- Carries the name and rating on the top of a servo for model cars.
- It lies in a flat recess 11.5 x 17.0 mm and 0.3 mm deep, with square corners, in a housing of glass-filled nylon.
- It must not stand proud of the recess, where fingers and mud would catch its edge.
- It is placed last, by hand or machine, and needs some room for error.
- Rain, mud and wiping; -10 to 50 °C. No mechanical load.
- 300,000 a year.

Paper would soak and lift in the rain, so this is self-adhesive PET film, cut on a steel-rule die. At 11.1 x 16.4 mm it leaves 0.2 mm a side across the recess and 0.3 mm a side along it, enough to place it without riding up on the edge.

The film is 0.2 mm thick in a 0.3 mm recess, so its face lies 0.1 mm below the rim and its edge does not stand out to be caught. The corners are rounded to 0.8 mm, because a sharp corner is where a label starts to peel. They also keep clear of the recess's square corners.

The model, in CadQuery:

```python
"""Label."""

import cadquery as cq

LABEL_SIZE, LABEL_R, LABEL_T = (11.1, 16.4), 0.8, 0.2

result = (
    cq.Workplane("XY")
    .rect(*LABEL_SIZE)
    .extrude(LABEL_T)
    .edges("|Z")
    .fillet(LABEL_R)
)
```
